Small captive lever for a hand-tightened clamping screw on a bench vise. The vise has two such screws.

- Slides through a 6.5 mm cross hole in a screw head of 17.5 mm diameter. The hole is countersunk to 9 mm at both mouths.
- It is fitted through the hole from one side and must then stay in for good.
- The screw needs 6 N m from about 100 N of hand force.
- The vise's ribs come to within 5 mm of the bar's axis when it lies along the vise, so the bar has to slide to and fro and work by half turns.
- If forced, the bar should give before the iron ring that the screw pulls on, which is good for at least 11 N m.
- Damp, oily hands. We need 8,000 a year.

Slid to one end, the bar gives the hand a lever of about 60 mm, and 6 N m then takes 100 N. A length of 78 mm does this: the bar moves 25 mm either way from the middle, so its end is 64 mm from the screw's axis.

The rod is 6 mm cold-drawn mild steel, S235. Where it leaves the head it carries 100 N x 51 mm = 5.1 N m, or 240 MPa against a yield of 300. It begins to bend at about 7.5 N m on the screw, which gives a warning before the ring's 11 N m. It folds only at about 12.6 N m, so it does not fully protect the ring.

The last 6 mm of each end are pinched to 8 mm wide and 4 thick. That is wider than the hole, so the bar stays in, and still 1 mm clear of the ribs. The rod is sawn, tumbled and plated, and both ends are pinched in a press once the bar is through the screw. Soft steel takes this without cracking.

CAD program (FreeCAD, mm):

```python
"""Lock bar."""

import FreeCAD as App
import Part
from FreeCAD import Vector

BAR_D = 6
BAR_L = 78
PINCH_L, PINCH_W, PINCH_T = 6, 8, 4


def end_edges(shape, x):
    return [e for e in shape.Edges if abs(e.CenterOfMass.x - x) < 1e-4]


x0 = BAR_L / 2 - PINCH_L
x1 = BAR_L / 2

bar = Part.makeCylinder(BAR_D / 2, x0, Vector(0, 0, 0), Vector(1, 0, 0))
bar = bar.makeChamfer(0.8, end_edges(bar, x0))

r = PINCH_T / 2
y = PINCH_W / 2 - r
slot = Part.Wire([
    Part.LineSegment(Vector(x0, -y, -r), Vector(x0, y, -r)).toShape(),
    Part.Arc(Vector(x0, y, -r), Vector(x0, y + r, 0), Vector(x0, y, r)).toShape(),
    Part.LineSegment(Vector(x0, y, r), Vector(x0, -y, r)).toShape(),
    Part.Arc(Vector(x0, -y, r), Vector(x0, -y - r, 0), Vector(x0, -y, -r)).toShape(),
])
pinch = Part.Face(slot).extrude(Vector(PINCH_L, 0, 0))
pinch = pinch.makeFillet(1, end_edges(pinch, x1))

half = bar.fuse(pinch)
result = half.fuse(half.mirror(Vector(0, 0, 0), Vector(1, 0, 0)))
Part.show(result)
```
